This gear turns a ball thrower's head, through rubber that softens the recoil. Two in each machine, 600 a year. Datum: the joint's axis, with angles from the line to the pinion.

- Pinion: module 1.5, 18 teeth, 20°, 10 mm wide, centre 94.5 mm away.
- Travel: 27.5° each way. Two steel stops, 15 mm in diameter, stand at radius 56 and ±71°; the gear's ends must meet them just past the travel.
- An inductive switch at radius 70 detects one end of the gear's flat face.
- The gear drives a hub inside it with three dogs, at 0°, 120° and 240° in mid-travel: root radius 21, tip radius 41. Six rubber rollers, 16 mm in diameter and 8 long, lie at radius 31, every 60° from 30°, one on each dog flank, and need 1 mm of squeeze.
- Washers 68 mm across, 8.2 mm apart, hold it endwise. The hub, 8 mm thick, and a shim of 0.2 set that gap.
- Torque: 30 N m, 60 at peak.

The centre distance fixes the teeth: 2 × 94.5 / 1.5 − 18 = 108, so the ratio is 6. Only a sector of them ever meshes. At ±35° the straight radial ends touch the stops at 28.3°, 0.8° past the travel, and teeth remain in mesh beyond the last working one.

Thickness is 8 mm, which floats with 0.2 between the washers. At 60 N m the tooth force is 741 N, and 741 / (8 × 1.5 × 0.45) = 137 MPa suits C45.

Inside, a boss of radius 47 surrounds three pockets. Their radii of 21.1 and 41.1 let the hub's dogs centre the gear with 0.1 play. Round seats of 15 mm squeeze each roller by 1 mm and keep it in place. Three rollers work at a time, at 60 / (3 × 0.031) = 645 N each; the 5.9 mm of boss outside the pockets carries that.

The blank with its pockets is laser-cut, then the teeth are hobbed. Gear and hub must be cut side by side from one plate: rolled 8 mm plate can be about 0.3 off size, and a gear more than 0.2 thicker than its hub would jam between the washers. The web stays solid for the switch.

CAD program (FreeCAD, mm):

```python
"""Sector gear."""

import math
import FreeCAD as App
import Part
from FreeCAD import Vector

SIDES = (-1, 1)
GEAR_W = 8
DOGS = 3
DOG_ROOT_R = 21
DOG_TIP_R = 41
SECTOR_BOSS_R = 47
CUSHION_D = 16
CUSHION_SQUEEZE = 1
CUSHION_SEAT = 0.5
MODULE = 1.5
SECTOR_TEETH = 108
BACKLASH = 0.1
SECTOR_HALF = 35


def sin(degrees):
    return math.sin(math.radians(degrees))


def cos(degrees):
    return math.cos(math.radians(degrees))


def polar(r, degrees):
    return Vector(r * cos(degrees), r * sin(degrees), 0)


def arc(r, start, end):
    """An arc about the axis, from one angle to another."""
    return Part.Arc(polar(r, start), polar(r, (start + end) / 2), polar(r, end)).toShape()


def spline(points):
    curve = Part.BSplineCurve()
    curve.interpolate(points)
    return curve.toShape()


def gear(teeth):
    """The sector of an involute spur gear, 20 degrees, with a tooth on +x."""
    pitch = MODULE * teeth / 2
    base, root, tip = pitch * cos(20), pitch - 1.25 * MODULE, pitch + MODULE
    involute = lambda r: math.degrees(math.tan(math.acos(base / r)) - math.acos(base / r))
    half = lambda r: 90 / teeth - math.degrees(BACKLASH / 2 / pitch) + involute(pitch) - involute(r)
    radii = [root + (tip - root) * t for t in (0, 0.15, 0.5, 1)]
    last = int(SECTOR_HALF * teeth / 360)
    start = -SECTOR_HALF
    edges = [Part.LineSegment(Vector(0, 0, 0), polar(root, start)).toShape()]
    for a in (360 * k / teeth for k in range(-last, last + 1)):
        lower, upper = [spline([polar(r, a + side * half(r)) for r in radii]) for side in SIDES]
        edges += [arc(root, start, a - half(root)), lower, arc(tip, a - half(tip), a + half(tip)), upper]
        start = a + half(root)
    edges.append(arc(root, start, SECTOR_HALF))
    edges.append(Part.LineSegment(polar(root, SECTOR_HALF), Vector(0, 0, 0)).toShape())
    return Part.Face(Part.Wire(edges)).extrude(Vector(0, 0, GEAR_W))


def star(root_r, tip_r):
    """The room between the sector's dogs; a round seat in each flank keeps a cushion in its place."""
    seat_r = (CUSHION_D - CUSHION_SQUEEZE) / 2
    # the flanks lie so far outside the centres of two neighbouring cushions
    wider = seat_r - CUSHION_SEAT
    half = lambda r: 90 / DOGS + math.degrees(math.asin(wider / r))
    edges = []
    for k in range(DOGS):
        a, following = 360 * k / DOGS, 360 * (k + 1) / DOGS
        edges += [
            Part.LineSegment(polar(root_r, a - half(root_r)), polar(tip_r, a - half(tip_r))).toShape(),
            arc(tip_r, a - half(tip_r), a + half(tip_r)),
            Part.LineSegment(polar(tip_r, a + half(tip_r)), polar(root_r, a + half(root_r))).toShape(),
            arc(root_r, a + half(root_r), following - half(root_r)),
        ]
    room = Part.Face(Part.Wire(edges)).extrude(Vector(0, 0, GEAR_W))
    room = room.makeFillet(1, [e for e in room.Edges if e.BoundBox.ZLength > GEAR_W / 2])
    seat = Part.makeCylinder(seat_r, GEAR_W, Vector((DOG_ROOT_R + DOG_TIP_R) / 2, 0, 0))
    seats = [seat.rotated(Vector(0, 0, 0), Vector(0, 0, 1), 180 / DOGS * (k + 0.5)) for k in range(2 * DOGS)]
    return room.fuse(seats).removeSplitter()


sector = gear(SECTOR_TEETH).fuse(Part.makeCylinder(SECTOR_BOSS_R, GEAR_W)).removeSplitter()
sector = sector.cut(star(DOG_ROOT_R + 0.1, DOG_TIP_R + 0.1)).removeSplitter()

result = sector
Part.show(result)
```
